One post stands at each rear corner of a rolling lift carriage and passes the lift's load down into a sill 25 mm wide. Dimensions are from the post's rear foot, x forward and z up from the sill.

- An upper cross tube meets the inner face at x 0 to 38, z 157 to 182.
- A lower one meets it at x 25 to 76, z 58 to 83.
- A 3 mm cap closes the post, flush with the top of the upper tube.
- A diagonal brace meets the front face near the top.
- On one side of the carriage, a junction box sits on the inner face. Its two M3 screws are 52 mm apart, one above the other, with their middle at x 38, z 120.

When the lift stalls against its relief valve, each post sees about 2 kN m in side view. It must not take a set. Ten a year, for outdoor use.

Stalling is the case to survive. An S355 box 25.4 wide and 76.2 deep, with a 6 mm wall, has a modulus of about 15 cm³. At 2 kN m it sees 133 MPa, without counting on the brace.

The deep side lies fore and aft, in line with that moment, and the narrow side matches the sill. The wall is 6 also because both cross tubes push on the broad inner face, part of the way between its corners. A thin face would bend in there.

The post is sawn to 179.4, so that the 3 mm cap ends level with the upper cross tube.

Two M3 holes for the junction box are tapped straight into the wall, at 94 and 146 above the sill. Six millimetres is ample thread. Both posts get the holes, so one part serves either side, turned to face inward. On the post without the box, rain would come in by the two open holes and collect inside, so they are shut after painting with M3 x 5 set screws in sealant. Paint follows welding.

CAD program (CadQuery, mm):

```python
"""Carriage post, drawn lying down: x runs up it from the sill, y points to its inner face, and z runs fore and aft from its middle."""

import cadquery as cq

INCH = 25.4
DEEP = 76.2
THIN = 3
RAIL_BOTTOM, SLOT = 198, 76
RAIL_TOP = RAIL_BOTTOM + DEEP
SLOT_Z = RAIL_TOP + SLOT / 2
CARRIAGE_TOP = 520
SILL_H = 50.8
CARRIAGE_WALL = 6  # of the posts and cross tubes, which carry the lift
SILL_TOP = SLOT_Z + SILL_H / 2
MODULE_EDGE = 7
JUNCTION, JUNCTION_Z = (66, 50, 28), 458  # on the inner face of the carriage's right post


def tube(w, h, length, wall):
    """Box section along x from 0: w across, h high."""
    outer = cq.Workplane("YZ").rect(w, h).extrude(length).edges("|X").fillet(wall + 2)
    inner = cq.Workplane("YZ").rect(w - 2 * wall, h - 2 * wall).extrude(length).edges("|X").fillet(2)
    return outer.cut(inner)


POST = dict(w=INCH, h=DEEP, length=CARRIAGE_TOP - THIN - SILL_TOP, wall=CARRIAGE_WALL)
JUNCTION_SCREWS = [(JUNCTION_Z - SILL_TOP + i * (JUNCTION[0] / 2 - MODULE_EDGE), 0) for i in (-1, 1)]

# tapped M3; set screws in sealant shut them on the post without the box
screw_holes = (
    cq.Workplane("XZ", origin=(0, INCH / 2, 0))
    .pushPoints(JUNCTION_SCREWS)
    .circle(3 / 2)
    .extrude(CARRIAGE_WALL)
)

post = tube(**POST).cut(screw_holes)

result = post
```
